- One of these runs above and one below the window in a machine's side wall, to keep the thin sheet flat.
- Datum: the window's centre, on the sheet's inner face.
- Sheet: 3 mm steel, between posts whose faces are at ±900 mm.
- Window: 1,100 × 440 mm.
- Two upright bars, 25 mm square and 500 mm long, stand at ±575 mm. Their ends, at ±250 mm in height, butt against this part.
- Load: a hand pushing at mid-length with 300 N.
- Surroundings: dust and fertiliser.
- Quantity: 120 a year.

The window takes out the middle of the sheet, so the strips above and below it need a rib. A 25 × 25 × 2 mm tube matches the uprights, and the four bars make a flush frame that can be stitched to the sheet from one side.

At 1,800 mm it runs from post to post, past the window's ends, so the rib doesn't stop in the middle of the sheet. If it took the 300 N push alone, the moment would be 135 N m and the stress about 114 MPa, just under half of what S235 bears. It would bend some 12 mm by itself, and the sheet welded along it reduces that.

It needs no holes and no end preparation: two square saw cuts finish it.

The part in FreeCAD (millimetres):

```python
"""Side batten, drawn along z from one end, with the middle of its section on the z axis.

In the wall that axis lies level, 262.5 mm above or below the window's centre and 12.5 mm inward of the sheet's inner face.
"""

import FreeCAD as App
import Part
from FreeCAD import Vector

DEPTH = 2100
TUBE = 150
OPEN_Y = DEPTH / 2 - TUBE
SIDE_BATTEN = (25, 25, 2, 2 * OPEN_Y)  # w, h, wall, length: sawn, along z


def pad(w, h, r, z0, z1):
    """A rectangle with round corners, between two heights."""
    box = Part.makeBox(w, h, z1 - z0, Vector(-w / 2, -h / 2, z0))
    corners = [e for e in box.Edges if e.BoundBox.ZLength > (z1 - z0) / 2]
    return box.makeFillet(r, corners)


w, h, wall, length = SIDE_BATTEN
bar = pad(w, h, 2 * wall, 0, length)
bar = bar.cut(pad(w - 2 * wall, h - 2 * wall, wall, 0, length))

result = bar
Part.show(result)
```
